- The floor on which the user of a standing mobility robot stands. One per robot, 30 a year.
- Datum: the centre line and the frame's top face; x runs to the rear.
- It rests on two cross members, 40 mm wide, at x −60 and x 82. Each has M5 nuts at y ±20 and ±126. Rails at y ±143 to ±183 are flush with them.
- Two heel cups and two toe guards are screwed on from above, each by two M5 screws 30 mm apart in x. Heel cups: y ±88, rear screw at x 1 to 46. Toe guards: y ±105, front screw at x −162 to −132. Both are set in 15 mm steps.
- Neighbours: a cover at x −198, hinge blocks from x 102 back, welded to the rails' ends and 15 mm higher than the frame, walls at y ±183, and side covers at y ±170 from 6 mm above the frame up. A spring's foot hangs over the front middle, 10 mm above the frame.
- Load: 1,000 N anywhere. Shoes, wet at times.

The toes stand well ahead of the front cross member, so the overhang sets the thickness. The plate reaches from x −196 to 97 and is 336 mm wide. An 80 × 56 mm notch under the spring's foot leaves a tongue 128 mm wide on each side. With 1,000 N on its front edge, 116 mm out, 5 mm plate sees 116,000 / (128 × 25 / 6) = 217 N/mm². 6061-T6 yields at about 240, and the rails help.

The plate is laser-cut and anodised against wet shoes. Eight countersunk holes take the frame's screws, so no head stands up under a sole.

The rear edge stops 5 mm short of the rails' ends. At x 102 it would meet the hinge blocks with no gap, just where a fillet weld joins them to the rails, and the plate wouldn't seat. At x 97 it clears the weld, and that still leaves 15 mm behind the rear screws' centres.

The cups' 22 holes are tapped M5 in the plate itself. With a 15 mm pitch and screws 30 mm apart, settings two steps apart share a hole. All of them lie clear of the cross members, so the screw ends have room below.

CAD program (build123d, mm):

```python
"""Foot plate."""

from build123d import *

SIDES = (-1, 1)  # left, right
CLEAR = {2.5: 2.9, 3: 3.4, 4: 4.5, 5: 5.5, 6: 6.6, 8: 9}
SUNK = {4: 9, 5: 11.2, 6: 13.5}  # countersinks for ISO 10642
RAIL_W = 40
RAIL_END = 102
CROSS_X = (-60, RAIL_END - RAIL_W / 2)
DECK_SCREW_Y = (-126, -20, 20, 126)
DECK_T, DECK_FRONT, DECK_REAR, DECK_HALF, DECK_NOTCH = 5, -196, RAIL_END - 5, 168, (-140, 40)  # the rear edge clears the hinge blocks' welds
HEEL = (30, 88)
TOE = (-146, 105)
HEEL_SCREWS = (-14, -44)
TOE_SCREWS = (16, -14)
CUP_STEP, HEEL_STEPS, TOE_STEPS = 15, (-1, 0, 1, 2), (0, -1, -2)  # rows of holes set the cups for shoes 237 to 312 long


def rounded(corners, radius):
    with BuildSketch() as outline:
        Polygon(*corners, align=None)
        fillet(outline.vertices(), radius)
    return outline.sketch


CUP_ROWS = [(HEEL, 1, HEEL_SCREWS, HEEL_STEPS), (TOE, -1, TOE_SCREWS, TOE_STEPS)]

notch_x, notch_y = DECK_NOTCH
half = [(notch_x, notch_y), (DECK_FRONT, notch_y), (DECK_FRONT, DECK_HALF), (DECK_REAR, DECK_HALF)]
with BuildPart() as plate:
    extrude(rounded(half + [(x, -y) for x, y in half[::-1]], 8), DECK_T, dir=(0, 0, 1))
    with Locations(*[(x, y, DECK_T) for x in CROSS_X for y in DECK_SCREW_Y]):
        CounterSinkHole(CLEAR[5] / 2, SUNK[5] / 2, counter_sink_angle=90)
    with Locations(*sorted({(x + way * (dx + step * CUP_STEP), s * y) for (x, y), way, screws, steps in CUP_ROWS for s in SIDES for dx in screws for step in steps})):
        Hole(5 / 2)

result = plate.part
```
